Inside a narrow pod, a 3.5 mm steel wire is pulled up by its load, and this piece hands the pull to a spring while it slides 38 mm. Heights are from the lower stop, with the arm down.
- Wire: ends at 2.4 mm; a 1.5 x 8 mm cross pin at 6.8 mm. It must swivel 9° each way.
- Spring: 8.8 mm outside, 6.8 inside, 93.2 mm long with the arm down; 32 to 52 N.
- Nylon guide bush, fixed from 103.4 to 107.2 mm: bore 6.35 mm, bevelled by 0.25 mm at both mouths, with a keyway 2.6 mm wide and 7 mm across.
- Pod: side rails 13 mm apart. On one side the foot runs on a rib 1.2 mm wide, 4.55 mm from the axis; on the other the cover lies 4.45 mm from the axis, but is hollowed to 13.9 mm along the foot's whole travel.
- Upper stop: underside at 41 mm, 7.4 to 13.9 mm from the axis on the 4.45 mm side, with a rib 1.2 mm wide in the middle.

Side load is up to 90 N at the bush and 60 N at the foot, and about twice that when the curtain is pulled hard by hand. Spring and bush should stay on it before fitting; 400,000 a year.

The piece must slide dry on nylon and carry 52 N for years, so I mould it in acetal.

It is a sleeve, 6 mm across and 106.5 mm long, which fits inside the spring and through the bush. A core pin of 3.7 mm for so long a bore would bend in the mould. Instead, ten windows open by turns to either side, and blades in the two mould halves form the wire's way; only the ends are closed rings.

The foot has a 2 mm seat for the spring, which runs between the rails. Below it a slot 2.8 mm wide takes the cross pin and leaves room for the 9° swivel. The pin bears on about 4.3 mm of its length. The slot's roof is flat, so the pin starts on a line and beds in: at 20 MPa, a fair lasting load for acetal, it needs a strip 52 / (20 x 4.3) = 0.6 mm wide, and has it once it has sunk by 0.06 mm. That does no harm.

Two prongs, 3 mm thick, reach 13.75 mm from the axis, on both sides of the rib, and meet the upper stop. Two small lugs at the top pass the bush's keyway. Turned a quarter, the bush holds the spring captive. The lugs are 6.6 mm across: at 6.8 mm, just the spring's inside, a slightly tight spring wouldn't go over them. But they overlap a bore of 6.35 mm by only 0.1 mm a side, and would sink into the bevel at its upper mouth, 6.85 mm wide, and wedge there. So I make the sleeve 6 mm across, and ask the bush's designer for a bore of 6.15 mm without the upper bevel; the lugs then overlap it by 0.2 mm a side. The keyway can stay as it is.

CAD program (CadQuery, mm):

```python
"""Slider. On the arm's axis: a sleeve in which the wire swivels, a seat for the spring that runs between the pod's rails, and two prongs that stop it.
It is drawn 3 mm above its lower stop. For the brief's heights, take 18.8 mm off a z of the slider, and 15.8 mm off a z of the pod or the bush.
The slider's x runs from the arm's axis, with the cover on the -X side; the pod's x values are 26.8 mm more."""

import math
import cadquery as cq

SIDES = (-1, 1)
DRAFT = 0.6  # degrees, on ribs, bosses and pockets
PLAY = 0.15  # between mouldings that slide
HALF_X = 21
POD_RIM_X = HALF_X + PLAY
COVER_T = 1.2
COVER_X = POD_RIM_X + COVER_T
BULGE_ROWS = [(POD_RIM_X, 15, 10.6, 74.6), (15.4, 14.8, 10.8, 74.5), (11.7, 11.8, 13.6, 74.4)]  # x, half width, bottom, top
OPENING_FLOOR = (121.6, 123)
RAIL_Y = (6.5, 7.8)
CATCH_Z = 61.75
LEG_Z = (2.3, 3.7)
GUIDE_Z = (LEG_Z[1] + PLAY, LEG_Z[1] + PLAY + 1.1)
ARM_X, TOE_IN = 26.8, 9
DRAW_IN, STROKE = 3, 35  # travel from the place drawn: down to the lower stop, and up to the upper one
STEM_D, STEM_RING, STEM_WINDOWS, WIRE_PLAY = 6, 5, 10, 0.2  # the stem suits a bush with a bore of 6.15
PRONG_Y, PRONG_T, PRONG_TOP = (2.4, 5), 3, CATCH_Z - GUIDE_Z[1] - STROKE
FOOT_BOTTOM, FOOT_TOP, FOOT_X, SEAT_T = PRONG_TOP - PRONG_T, 29, ARM_X - COVER_X - 0.05, 2
SPRING_D, SPRING_WIRE = 8.8, 1
LUG_W, LUG_R, LUG_Z = 2.4, SPRING_D / 2 - SPRING_WIRE - 0.1, OPENING_FLOOR[1] + DRAW_IN + 0.3  # they pass through the spring, and hold bush and spring on the slider until it lies in the pod
STEM_TOP = LUG_Z + 1.2
WIRE_D = 3.5
WIRE_Z = FOOT_BOTTOM + 2.4  # the wire runs right through the slider, and stiffens it against the side load
KEY_D = 1.5
SLIDER_KEY_L = 8
KEY_Z = FOOT_TOP - 3.4


def sin(angle):
    return math.sin(math.radians(angle))


def cos(angle):
    return math.cos(math.radians(angle))


def both(half):
    return -half, half


def about(middle, width):
    return middle - width / 2, middle + width / 2


def handed(side, span):
    return tuple(side * v for v in span)


def rib(root, tip, y, z):
    """A rectangle over the spans y and z, drawn along X; it narrows from root to tip."""
    way = math.copysign(1, tip - root)
    plane = cq.Plane(origin=(root, sum(y) / 2, sum(z) / 2), xDir=(0, way, 0), normal=(way, 0, 0))
    return cq.Workplane(plane).rect(abs(y[1] - y[0]), abs(z[1] - z[0])).extrude(abs(tip - root), taper=DRAFT)


def pin(start, end, d):
    return cq.Workplane("XY", origin=(0, 0, start)).circle(d / 2).extrude(end - start)


def slider_rings():
    """The wire's bore at the foot, and at the top with its lead-in."""
    r, top = (WIRE_D + WIRE_PLAY) / 2, STEM_TOP - STEM_RING
    lead_in = (
        cq.Workplane("XZ")
        .polyline([(0, top), (r, top), (r, STEM_TOP - 0.3), (r + 0.3, STEM_TOP), (0, STEM_TOP)])
        .close()
        .revolve(360, (0, 0, 0), (0, 1, 0))
    )
    return [pin(WIRE_Z - 0.2, FOOT_TOP + 1, 2 * r), lead_in]


def slider_windows():
    """Side and span of each; they open by turns to either side, and together form the wire's way between the rings."""
    pitch = (STEM_TOP - STEM_RING - FOOT_TOP - 1) / STEM_WINDOWS
    return [(SIDES[k % 2], about(FOOT_TOP + 1 + (k + 0.5) * pitch, pitch + 0.4)) for k in range(STEM_WINDOWS)]


swing, half = SLIDER_KEY_L / 2 * sin(TOE_IN) + KEY_D / 2 * cos(TOE_IN) + 0.02, (WIRE_D + WIRE_PLAY) / 2 + 0.05
tip, seat = BULGE_ROWS[-1][0] + COVER_T + PLAY - ARM_X, FOOT_TOP - SEAT_T

seat_y = both(RAIL_Y[0] - PLAY / 2)
part = rib(0, -FOOT_X, seat_y, (seat, FOOT_TOP)).union(rib(0, FOOT_X, seat_y, (seat, FOOT_TOP)))
part = part.faces(">X").edges().filter(lambda e: e.Length() < SEAT_T).chamfer(2.8)
part = part.union(pin(WIRE_Z - 0.2, STEM_TOP, STEM_D))
for side in SIDES:
    part = part.union(rib(0, side * (FOOT_X - 0.2), both(PRONG_Y[0] + 0.2), (KEY_Z - 2, seat + 0.2)))

lugs = pin(LUG_Z, STEM_TOP, 2 * LUG_R).intersect(
    cq.Workplane("XY", origin=(0, 0, LUG_Z)).rect(2 * STEM_D, LUG_W).extrude(STEM_TOP - LUG_Z)
)
part = part.union(lugs)

for y in (handed(side, PRONG_Y) for side in SIDES):
    part = part.union(rib(0, tip, y, (FOOT_BOTTOM, PRONG_TOP)))
    part = part.union(rib(0, -FOOT_X + 0.1, y, (FOOT_BOTTOM, seat + 0.2)))

for side, span in slider_windows():
    part = part.cut(rib(side * STEM_D / 2, -side * half, both(half + 0.04), span))
for ring in slider_rings():
    part = part.cut(ring)
part = part.cut(cq.Workplane("XY", origin=(0, 0, KEY_Z - 0.1)).box(2 * FOOT_X, 2 * swing, KEY_D + 0.2))

result = part
```
